- Clear shield between adhesive spatter and the lenses and lights of a camera head; looked through at 20° from square.
- Datum: the nozzle axis, which passes through the middle.
- Frame: hexagonal rebate 2.5 mm deep, sides at 52.5 mm (three long) and 70.5 mm (three short) from the axis, corners 3.5 mm radius. Its lip reaches 3.5 mm inward. The pane must not stand proud of the rebate.
- An 18 mm sleeve passes through the middle. The pane swings off it about a hinge 81 mm away.
- A sponge ring, 25 mm outside, presses round the sleeve with about 4 N.
- Three rubber rings, 28 mm outside, centred 40.5 mm from the axis, can back it up 2.3 mm above the lip.
- Wiped by hand with alcohol; splinters must never drop into a car body.
- 150 a year, plus spares.

Splinters rule out plain glass, so the pane is polycarbonate. Bare polycarbonate scratches under daily wiping; the sheet is bought hard-coated and routed with its film on. A router needs no tooling for this number.

It is 2 mm thick and lies on 0.1 mm tape on the lip. Its inner face is then 0.4 mm below the rebate's edge and 0.2 mm from the rubber rings, so a wiping hand bends it only that far before they take the load.

The outline keeps 0.3 mm from the rebate's walls. The hole in the middle is 19.2 mm, 0.6 mm clear of the sleeve all round, because the pane shifts about 0.2 mm sideways as it swings off. That still leaves the sponge ring a band 2.9 mm wide to press on.

The model, in OpenSCAD:

```openscad
// Window pane.

$fn = 96;

TOOL_R = 3.5;  // the rebate's corners, which the pane's follow
// axis to the long and to the short sides of the camera head, round the frame
LONG = 64.5;
SHORT = 88;
SHORT_EXTRA = 5.5;
SLEEVE_D = 18;
FRAME_SOLID = 12;
PANE_T = 2;
PANE_PLAY = 0.3;
eps = 0.01;


// The camera head's outline, inset inside its long sides, and SHORT_EXTRA more inside its short ones.
module hexagon(inset, radius = TOOL_R) {
    offset(r = radius) offset(delta = -radius)
        intersection() {
            rotate(90) circle(r = 2 * (LONG - inset), $fn = 3);
            rotate(-90) circle(r = 2 * (SHORT - inset - SHORT_EXTRA), $fn = 3);
        }
}


module window_pane() {
    difference() {
        linear_extrude(PANE_T) hexagon(FRAME_SOLID + PANE_PLAY);
        translate([0, 0, -eps])
            cylinder(r = SLEEVE_D / 2 + 2 * PANE_PLAY, h = PANE_T + 2 * eps);
    }
}


window_pane();
```
